- Two of these lie above and below a folding propeller blade's root, between metal clamp plates.
- The plates are 16.05 mm apart and the root is 14 mm thick, with a round end of 21 mm radius. About 0.05 mm of play should remain in all.
- A fixed 16 mm bush passes through the middle.
- The plates reach 27 mm from the bush's axis.
- A wave spring, 20 to 28 mm across, lies in a pocket in the upper plate, 28.6 mm across and 1.45 mm deep, and presses on the upper washer with 130 N. The blade should stay where it is put, yet swing by hand.
- In flight the blade's lift tips the root with about 80 N m.
- No grease: it would collect dust. Rain is usual.
- 1,920 a year.

The washer is a bearing face first and a brake second. Acetal slides dry against the blade root, does not mind water, and can be laser-cut from sheet.

The tipping moment sets the width. At 42 mm outside, as wide as the root, 80 N m gives about 14 MPa at the rim, as the upper washer bears on its plate only outside the spring's pocket. A 30 mm washer would have only 0.7 mm of rim left there. Going beyond the root would add nothing.

Friction comes from the spring: 130 N × 0.2 × 15 mm on two faces is about 0.8 N m. That holds a blade in place and gives way to a hand.

The thickness is 1 mm, which leaves the 0.05 mm of play. Sheet varies by more than that, so washers are measured and picked in pairs. The 16.3 mm hole clears the bush, so the washer never carries the blade's pull.

The model, in CadQuery:

```python
"""Friction washer."""

import cadquery as cq

ROOT_R = 21
WASHER_D = 2 * ROOT_R
WASHER_T = 1
BLADE_BUSH_D = 16

d = WASHER_D
hole = BLADE_BUSH_D + 0.3
length = WASHER_T

result = cq.Workplane("XY").circle(d / 2).circle(hole / 2).extrude(length)
```
